- Closes the underside of a palletizing robot's hollow base against dust and vermin. Cables and a small circuit board lie above it.
- Datum: the base's turning axis, at floor level. X points to the rear.
- Opening: a cast recess with its seat 24 mm above the floor. Its outline is a circle of 307 mm radius, joined to a straight-sided part 366 mm wide that ends at X = 409. Its four corners, two at that end and two where the parts join, have 20 mm radii.
- Threads in the seat, all M6: seven on a 592 mm circle at 45° steps, with none at 0°, and two at (397, ±110).
- Nothing may touch the platform on which the base stands.
- It carries only its own weight, and comes off for work on the cables.
- 200 a year.

With no load but its own weight, a flat plate is enough. It is laser cut from 5 mm mild steel S235, which needs no tool at 200 a year, and powder coated against rust.

The recess is left as cast, so the plate is 2 mm smaller all round and drops in without fitting. Its holes are 6.6 mm for M6, which takes up small errors in the threads' places.

The plate covers about 0.34 m² and weighs 0.34 × 0.005 × 7,850 = 13 kg. Nine screws hold that easily; their number keeps the long rim against its seat.

Installed, the plate's underside is 19 mm above the platform. The 6 mm screw heads still leave 13 mm, so the base stands on its feet alone.

Those 13 mm are too low for a key, so the cover can't come off while the robot stands on its platform. For work on the cables from below, the robot is first switched off, unplugged and slung, then unbolted, lifted off and bolted by its feet to firm stands. Standing loose, it could tip with its arm out. Nobody reaches under it while it hangs.

The model, in build123d:

```python
"""Floor cover. Z = 0 is its underside, which lies 19 mm above the floor when installed."""

import math
from functools import cache
from build123d import *

def grid(xs, ys):
    return [(x, y) for x in xs for y in ys]


CLEAR = {3: 3.4, 4: 4.5, 5: 5.5, 6: 6.6, 8: 9, 10: 11, 12: 13.5, 16: 17.5, 24: 28}
COVER_T = 5
COVER_R = 305
COVER_END = 407
COVER_HALF = 181


def radial(centre, length, angle):
    return centre[0] + length * math.cos(math.radians(angle)), centre[1] + length * math.sin(math.radians(angle))


def circle_of(bolts, centre=(0, 0)):
    across, count, first = bolts
    return [radial(centre, across / 2, first + 360 * k / count) for k in range(count)]


def around(x, y, r):
    """A node of an outline that wraps a boss."""
    return x, y, 0, r


def outline(*nodes):
    """A face of lines and arcs, anticlockwise through corners (x, y, radius) and bosses (see around)."""
    nodes = [(*n, 0, 0)[:4] for n in nodes]
    runs = []
    for a, b in zip(nodes, nodes[1:] + nodes[:1]):
        span = Vector(b[0] - a[0], b[1] - a[1])
        way = span.normalized().rotate(Axis.Z, -math.degrees(math.asin((b[3] - a[3]) / span.length)))
        out = Vector(way.Y, -way.X)
        runs.append([Vector(*a[:2]) + out * a[3], Vector(*b[:2]) + out * b[3], way])
    arcs = []
    for node, before, after in zip(nodes, runs[-1:] + runs, runs):
        back = node[2] * math.tan(math.radians(before[2].get_angle(after[2])) / 2) if node[2] else 0
        before[1], after[0] = before[1] - before[2] * back, after[0] + after[2] * back
        arcs.append([Edge.make_tangent_arc(before[1], before[2], after[0])] if node[2] or node[3] else [])
    return Face(Wire([e for arc, run in zip(arcs, runs) for e in (*arc, Edge.make_line(*run[:2]))]))


def prism(face, low, high):
    return Solid.extrude(Pos(0, 0, low) * face, (0, 0, high - low))


def rod(d, low, high, at=(0, 0)):
    return Solid.make_cylinder(d / 2, abs(high - low), Plane((*at, min(low, high))))


def drilled(d, spots, low, high):
    return [rod(d, low, high, at) for at in spots]


def cut(*rooms, on=Plane.XY):
    add([on * room for room in rooms], mode=Mode.SUBTRACT)


COVER_SCREWS = circle_of((2 * COVER_R - 18, 8, 0))[1:] + grid((COVER_END - 10,), (-110, 110))


def cover_outline(play=0):
    r, end, half = COVER_R + play, COVER_END + play, COVER_HALF + play
    neck = math.sqrt((r + 2) ** 2 - half**2)
    return outline(around(0, 0, r), (neck, -half, 20), (end, -half, 20), (end, half, 20), (neck, half, 20))


@cache
def make_floor_cover():
    with BuildPart() as cover:
        add(prism(cover_outline(), 0, COVER_T))
        cut(*drilled(CLEAR[6], COVER_SCREWS, 0, COVER_T))
    return cover.part


result = make_floor_cover()
```
